Between the floor and the deck of a plate stacker lies a gap in which a plate carrier moves. The front and both sides of this gap need a visible, coloured closure. Datum: the floor's top and the machine's middle; y runs to the rear, in mm.
- Deck underside at z 33. Its edge runs at x ±172.5 from y 63 to y -90, and its front bows forward to y -96.5. The closure should follow this edge, slightly inside it.
- M3 threads in the floor at (±160.5, ±45).
- Spacers inside the gap reach out to x ±167.
- The carrier enters from behind and reaches x ±151; the rear stays open.
- It carries no load but knocks from hands and magazines, and is wiped with ethanol.
- 150 a year.

Knocks and a painted colour call for a tough strip, not a precise one. I use 2 mm DC01 steel, laser cut, with the front rolled to its shallow bow, the corners bent, and the whole powder coated.

The outer face lies 1.5 mm inside the deck's edge, at x ±171, and repeats its 6.5 mm bow. The inner face at x ±169 still clears the spacers by 2 mm. The strip is 32.5 mm high, so 0.5 mm stays free below the deck and the band never carries it.

Four tabs, 14 mm wide, fold inward on the floor and take the M3 screws. They end at x ±155, outside the carrier's path. Reliefs 2 mm wide beside each tab keep the bend from tearing the strip. The bends have 2 mm inside radius, one sheet thickness, so one tool bends corners and tabs.

The part in build123d (millimetres):

```python
"""Band."""

from build123d import *

DECK_Z = 225
DECK_T = 5
DECK_X = 172.5
DECK_BACK = 63
DECK_FRONT = -90
DECK_BOW = 6.5
FLOOR_Z = 187
BAND_T, BAND_INSET, BAND_R, TAB_L, TAB_REACH = 2, 1.5, 2, 14, 16
GAP = DECK_Z - DECK_T - FLOOR_Z  # the reader's plate carrier, up to 134 wide, enters here from behind at either station


def pair(x, *rest):
    return [(-x, *rest), (x, *rest)]


BAND_SCREWS = [*pair(160.5, -45), *pair(160.5, 45)]
CLEAR = {2.5: 2.7, 3: 3.4, 4: 4.5, 5: 5.5}


def holes(plane, points, d, depth=None, sink=None):
    with Locations(plane), Locations(*points):
        CounterSinkHole(d / 2, sink / 2, depth, 90) if sink else Hole(d / 2, depth)


def strip(points, t, r):
    """The section of a bent sheet along the outside corners `points`, with its thickness to their left."""
    with BuildSketch() as section:
        with BuildLine():
            Polyline(*points)
            offset(amount=t, side=Side.LEFT, kind=Kind.INTERSECTION)
        make_face()
        corners = [section.vertices().sort_by_distance(p)[:2] for p in points[1:-1]]
        for (a, b), (p, q, s) in zip(corners, zip(points, points[1:], points[2:])):
            left = (Vector(q) - p).cross(Vector(s) - q).Z > 0
            for v, radius in ((a, r + t * left), (b, r + t * (not left))):
                fillet(section.vertices().sort_by_distance(v)[0], radius)
    return section.sketch


def bow_front(x, front, bow, back, r=0):
    with BuildSketch() as outline:
        with BuildLine():
            arc = ThreePointArc((-x, front), (0, front - bow), (x, front))
            Polyline(arc @ 1, (x, back), (-x, back), arc @ 0)
        make_face()
        if r:
            fillet(outline.vertices().group_by(Axis.Y)[0], r)
    return outline.sketch


BAND_X, BAND_H = DECK_X - BAND_INSET, GAP - 0.5


def band_plan(inset):
    return bow_front(BAND_X - inset, DECK_FRONT + BAND_INSET + inset, DECK_BOW, DECK_BACK - 1 + 2 * inset, BAND_R + BAND_T - inset)


bend = BAND_R + BAND_T
with BuildPart() as band:
    extrude(band_plan(0), BAND_H)
    extrude(band_plan(BAND_T), BAND_H, mode=Mode.SUBTRACT)
    for x, y in BAND_SCREWS:  # tabs and their reliefs
        with Locations((x, y)):
            Box(30, TAB_L + 2 * BAND_T, 2 * (bend + 1), mode=Mode.SUBTRACT)
    tab = strip([(BAND_X - TAB_REACH, 0), (BAND_X, 0), (BAND_X, 2 * bend)], BAND_T, BAND_R)
    for x, y in BAND_SCREWS:
        extrude(Location((0, y), 180 * (x < 0)) * (Plane.XZ * tab), TAB_L / 2, both=True)
    holes(Plane.XY, BAND_SCREWS, CLEAR[3], 2)

result = band.part
```
